The sliding nut of a small two-finger gripper: a screw moves it, and two links pass its pull to the fingers.

Datum: the line of the two link pins; x forward.
- Pins: 3 mm dowels, 14 mm long, at x = 0, 5.2 mm to each side of the screw's axis. They are held in this part and stick out above and below.
- Links: one on each pin, 3 mm thick with 3.5 mm end radius, leading forward.
- Screw: stainless M6. Its tip lies 10 mm behind the pins when closed and 16.8 mm behind when open.
- Flat plates above and below, 10.2 mm apart, keep the part from turning. The pins' ends run in slots in these plates, and meet the slots' front ends at the open stop.
- Free length: 23.7 mm behind the pins, 8 mm ahead.
- Force: 500 N gripping, 900 N at the open stop.
- No regular greasing. Ten a year.

It slides on a stainless screw and between plates with little grease, so I choose brass C360, which runs well on steel and mills cleanly.

The body is a block 27 x 18.5 x 10 mm. Its 10 mm thickness leaves 0.2 mm between the plates, so they guide it and stop it turning. A slot 4 mm high and 8.5 mm deep in the front takes both links. Each pin is then held above and below its link by 3 mm of metal and is not bent on one side only. The pin holes are 0.02 mm under size for a press fit.

The M6 thread enters from the rear, 23 mm behind the pins, and is 14.5 mm deep. It overlaps the screw by 13 mm closed and 6.2 mm open. Even then 900 N shears the thread at under 20 MPa. The drilled point stops just short of the slot.

CAD program (FreeCAD, mm):

```python
"""Grip nut. X counts from its pins."""

import math
import FreeCAD as App
import Part
from FreeCAD import Vector

TIGHT = 0.02
PITCH = {3: 0.5, 4: 0.7, 5: 0.8, 6: 1, 8: 1.25, 10: 1.5}
FINGER_Y = 17
FINGER_T = 10
CRANK, CRANK_ANGLE, GRIP_LINK, LINK_SLOT = 12, 11, 15, 4
CRANK_PIN = (-CRANK * math.sin(math.radians(CRANK_ANGLE)), -CRANK * math.cos(math.radians(CRANK_ANGLE)))
NUT_PIN = (CRANK_PIN[0] - GRIP_LINK, FINGER_Y + CRANK_PIN[1])
GRIP_NUT, NUT_NOSE, NUT_SLOT = (27, 18.5), 4, 8.5
AFT = Vector(-1, 0, 0)


def tapped_hole(size, depth, place, way):
    """A blind thread that goes down from its place, against way, with the pilot hole's run-out and point under it."""
    pilot, bottom = size - PITCH[size], depth + 2 * PITCH[size]
    down = way * -1
    thread = Part.makeCylinder(size / 2, depth, place, down)
    run_out = Part.makeCylinder(pilot / 2, bottom - depth, place + down * depth, down)
    point = Part.makeCone(pilot / 2, 0, 0.3 * pilot, place + down * bottom, down)
    return thread.multiFuse([run_out, point]).removeSplitter()


def block(x, y, z):
    """A box between the pairs of coordinates x, y and z."""
    return Part.makeBox(x[1] - x[0], y[1] - y[0], z[1] - z[0], Vector(x[0], y[0], z[0]))


def both(size):
    return -size, size


rear = NUT_NOSE - GRIP_NUT[0]
nut = block((rear, NUT_NOSE), both(GRIP_NUT[1] / 2), both(FINGER_T / 2))
nut = nut.cut(block((NUT_NOSE - NUT_SLOT, NUT_NOSE + 1), both(GRIP_NUT[1]), both(LINK_SLOT / 2)))
for y in both(NUT_PIN[1]):
    nut = nut.cut(Part.makeCylinder((3 - TIGHT) / 2, 2 * FINGER_T, Vector(0, y, -FINGER_T)))
nut = nut.cut(tapped_hole(6, 14.5, Vector(rear, 0, 0), AFT))

result = nut.removeSplitter()
Part.show(result)
```
